- Two of these join a sheet-steel door with a touch panel to its pivots. The door weighs up to 6 kg, with its centre some 280 mm from the pivots.
- Datum: the pivot's axis, x forward and y outward.
- The door's inner face, 1.5 mm sheet, runs straight from (6.7, 8.7) to (96.5, -84.1).
- Pivots: shoulder screws, 6 mm across and 10 mm long on the shoulder. A 1.6 mm washer lies under the lower lug. The lugs sit 225 mm apart.
- The door opens 62 degrees. A fixed side cover stands 22 mm outward of the axis and ends 3 mm behind it.
- Indoors, opened for service only. 300 a year.

The door's weight pulls on the pivots with 59 N x 280/225, or about 73 N, so a flat plate does. It is 4 mm S235, laser-cut and welded into the door before coating. With the washer it takes 5.6 mm of the 10 mm shoulder and turns freely.

One edge follows the door's slanted inner face for about 46 mm. That length spreads the weld over the thin sheet. From there the plate tapers to the pivot, so one shape serves top and bottom.

The hole is 6.2 mm for the 6 mm shoulder, with about 3 mm of steel at its narrowest side. It is plugged while the door is coated, as 0.1 mm of powder a side would take up all its play. The end reaches only 8 mm behind the axis and has 5 mm corner radii, so it swings well clear of the side cover.

The model, in CadQuery:

```python
"""Hinge lug. The pivot's axis, the brief's datum, stands here at x = 274, y = 270.5 (UPPER_HINGE); z = 0 is the underside."""

import cadquery as cq

UPPER_X = 372
UPPER_FRONT_Y = 187
UPPER_CORNER = ((282, 280), (278, 291))
COVER_T = 1.5
UPPER_HINGE = (274, 270.5)
HINGE_D = 6
LUG_T = 4
Z = cq.Vector(0, 0, 1)


def inset(corners, by):
    """The corners of an anticlockwise outline, moved inward."""
    points, out = [cq.Vector(*c) for c in corners], []
    for k, point in enumerate(points):
        a, b = Z.cross((point - points[k - 1]).normalized()), Z.cross((points[(k + 1) % len(points)] - point).normalized())
        moved = point + (a + b) * (by / (1 + a.dot(b)))
        out.append((moved.x, moved.y))
    return out


def between(a, b, share):
    return tuple(p + (q - p) * share for p, q in zip(a, b))


UPPER_PLAN = [(UPPER_X, UPPER_FRONT_Y), *UPPER_CORNER]

wall = inset([(UPPER_X, 0), *UPPER_PLAN, (0, 0)], COVER_T)[1:3]
x, y = UPPER_HINGE
lug = (
    cq.Workplane("XY")
    .polyline([between(*wall, 0.6), between(*wall, 0.96), (x - 8, y + 7), (x - 8, y - 10)])
    .close()
    .extrude(LUG_T)
    .edges("|Z")
    .edges("<X")
    .fillet(5)
    .cut(cq.Workplane("XY").center(x, y).circle((HINGE_D + 0.2) / 2).extrude(LUG_T))
)

result = lug
```
